Positions are from the ankle pin's centre: x forward, y sideways, z up.

- Job: hold the upper end of a prosthesis's front actuator pair ahead of an open cast frame.
- Frame: two upright flat seats that converge forward, each 23° off the fore-and-aft plane. M6 screws at x 46, y ±79, z 282 and 327, each inside a 9 mm locating sleeve. A sleeve should carry no more than about 3.5 kN.
- Swivel eye: pin axis at x 118, z 289; shoulder at x 98.5. It has an 11.97 mm pilot, an M10 stud with nut, and flats 16 mm apart that must not turn.
- Load: 3,670 N downward at the eye, repeated.
- Keep clear: a 145 mm upright cylinder centred at x 5. Also the actuators' 26 mm ends at y ±20, which begin 20 mm below the eye's axis and lean back up to 16° as they go down.
- Indoor use; two a year.

The band must bridge the frame's open front and carry 3,670 N that hangs 72 mm ahead of its screws. I mill it from 7075-T6: the wall changes from 7 mm in the legs to 9 mm at the nose, and the nose needs a slot and a reamed hole.

It is 32 mm high. Where a leg begins, 3,670 N × 59 mm / 2 = 108 N m gives 91 MPa in a 7 × 32 mm section, in bending alone. The splayed legs also twist, and I estimate up to 235 MPa in all, still to be tested.

Each leg has an ear for its upper screw. The 45 mm between screws keeps each sleeve near 3.3 kN. Both screws within the 32 mm strip, 14 mm apart, would load them with about 10 kN.

A 12 mm hole takes the eye's pilot, and a slot 16.06 mm wide and 1.5 mm deep clocks its flats. A 3 mm bevel on the nose's lower front edge clears the actuator ends, which would otherwise touch it at full lean.

CAD program (build123d, mm):

```python
"""Front band."""

import math
from build123d import *

LEAD_IN = 0.5
SEAT_FILLET = 2
FRONT_ANCHOR = (118, 289)
BAND_H, BAND_T, BAND_NOSE, BAND_R, BAND_SPLAY, BAND_LEG, BAND_CORNER = 32, 7, 22, 56, 23, 23, 4
BAND_NOSE_T, BAND_INNER_R = 9, 56  # thicker inside toward the eye
NOSE_BEVEL = 3  # along the nose's lower edge, clear of the muscles' cuffs
BAND_SCREW, BAND_ROWS = 14, (-7, 38)
EAR_R, EAR_ROOT, EAR_BLEND = 9, 1, 22  # each leg has an ear that carries its upper screw
SHEAR_BORE = 9
EYE_REACH = 19.5
EYE_FLATS = 16
EYE_SLOT, SLOT_W, SLOT_ROOT = 1.5, EYE_FLATS + 0.06, 0.5  # in the band's nose: it clocks the eye
PILOT_BORE = 12


def sin(angle):
    return math.sin(math.radians(angle))


def cos(angle):
    return math.cos(math.radians(angle))


def tan(angle):
    return math.tan(math.radians(angle))


BAND_FRONT = FRONT_ANCHOR[0] - EYE_REACH + EYE_SLOT


def band_seat(side, rise=0):
    """Where a leg of the band leaves its bend: x runs along the leg, z out of the cage."""
    out = Vector(sin(BAND_SPLAY), side * cos(BAND_SPLAY), 0)
    start = Vector(BAND_FRONT - BAND_T - BAND_R, side * BAND_NOSE, FRONT_ANCHOR[1] + rise) + out * BAND_R
    return Plane(start, x_dir=(-cos(BAND_SPLAY), side * sin(BAND_SPLAY), 0), z_dir=out)


def blunt_polygon(corners):
    """A face through (u, v, corner radius)."""
    with BuildSketch(mode=Mode.PRIVATE) as shape:
        area = sum(a[0] * b[1] - b[0] * a[1] for a, b in zip(corners, corners[1:] + corners[:1]))
        Polygon(*[c[:2] for c in corners[:: 1 if area > 0 else -1]], align=None)
        for u, v, radius in corners:
            if radius:
                fillet(shape.vertices().sort_by_distance((u, v, 0))[0], radius)
    return shape.sketch


def lathe_face(profile):
    """A half section in XZ through (r, z); a third number is the radius of the arc that ends there, positive if it turns left."""
    with BuildSketch(Plane.XZ, mode=Mode.PRIVATE) as half:
        with BuildLine():
            for a, b in zip(profile, profile[1:] + profile[:1]):
                RadiusArc(a[:2], b[:2], -b[2]) if len(b) > 2 else Line(a[:2], b[:2])
        make_face()
    return half.sketch


def bore(place, d, length, lead_in=0):
    """A through hole into -z of place, chamfered at its mouth."""
    mouth = [(d / 2 + lead_in, 0), (d / 2, -lead_in)] if lead_in else [(d / 2, 0)]
    face = lathe_face([(0, 0), *mouth, (d / 2, -length), (0, -length)])
    add(Solid.revolve(face.face(), 360, Axis.Z).moved(place), mode=Mode.SUBTRACT)


BAND_HOLES = [band_seat(side, row).location * Pos(BAND_SCREW, 0, 0) for side in (-1, 1) for row in BAND_ROWS]


def cut_seat(place, length, width, root=SEAT_FILLET):
    """A flat that a bull-nosed mill leaves: it runs along x of place, and ends in a radius at each side."""
    section = blunt_polygon([(-width / 2, 0, root), (width / 2, 0, root), (width / 2, 10, 0), (-width / 2, 10, 0)])
    extrude(place * (Plane.YZ * section), length / 2, both=True, mode=Mode.SUBTRACT)


def band_line(out, nose):
    """One half of the band's outer or inner face, from above: where its leg ends, and where leg and nose would meet."""
    end = band_seat(1).from_local_coords((BAND_LEG, 0, out))
    return (end.X, end.Y), (nose, end.Y - (nose - end.X) * tan(BAND_SPLAY))


def band_path():
    """The band's section from above: a flat nose, two bends and two legs."""
    corners = []
    for out, nose, radius in ((0, BAND_FRONT - BAND_NOSE_T, BAND_INNER_R), (BAND_T, BAND_FRONT, BAND_R + BAND_T)):
        end, corner = band_line(out, nose)
        line = [(end[0], -end[1], 0), (nose, -corner[1], radius), (*corner, radius), (*end, 0)]
        corners += line[::-1] if out else line
    return blunt_polygon(corners)


EAR_TOP = BAND_ROWS[1] + EAR_R


def leg_outline(side):
    """A leg and its ear, seen square to the leg."""
    half = BAND_H / 2
    corners = [(-90, -half, 0), (BAND_LEG, -half, BAND_CORNER), (BAND_LEG, EAR_TOP, EAR_R - 2), (BAND_SCREW - EAR_R + 1, EAR_TOP, EAR_R - 2), (EAR_ROOT, half, EAR_BLEND), (-90, half, 0)]
    return band_seat(side) * blunt_polygon([(u, side * v, r) for u, v, r in corners])


NOSE = Pos(BAND_FRONT, 0, FRONT_ANCHOR[1]) * Rot(0, 90, 0)

with BuildPart() as band:
    extrude(Plane.XY.offset(FRONT_ANCHOR[1]) * band_path(), EAR_TOP + 1, both=True)
    extrude(leg_outline(1), 80, both=True, mode=Mode.INTERSECT)
    split(bisect_by=Plane.XZ, keep=Keep.BOTTOM)
    mirror(about=Plane.XZ)
    with BuildSketch(Plane.XZ):
        with Locations((BAND_FRONT, FRONT_ANCHOR[1] - BAND_H / 2)):
            RegularPolygon(NOSE_BEVEL, 4)
    extrude(amount=BAND_R, both=True, mode=Mode.SUBTRACT)
    cut_seat(NOSE * Pos(0, 0, -EYE_SLOT), 2 * BAND_H, SLOT_W, SLOT_ROOT)
    bore(NOSE * Pos(0, 0, -EYE_SLOT), PILOT_BORE, BAND_NOSE_T, LEAD_IN)
    for place in BAND_HOLES:
        bore(place * Pos(0, 0, BAND_T), SHEAR_BORE, BAND_T + 1, 0.3)

result = band.part
```
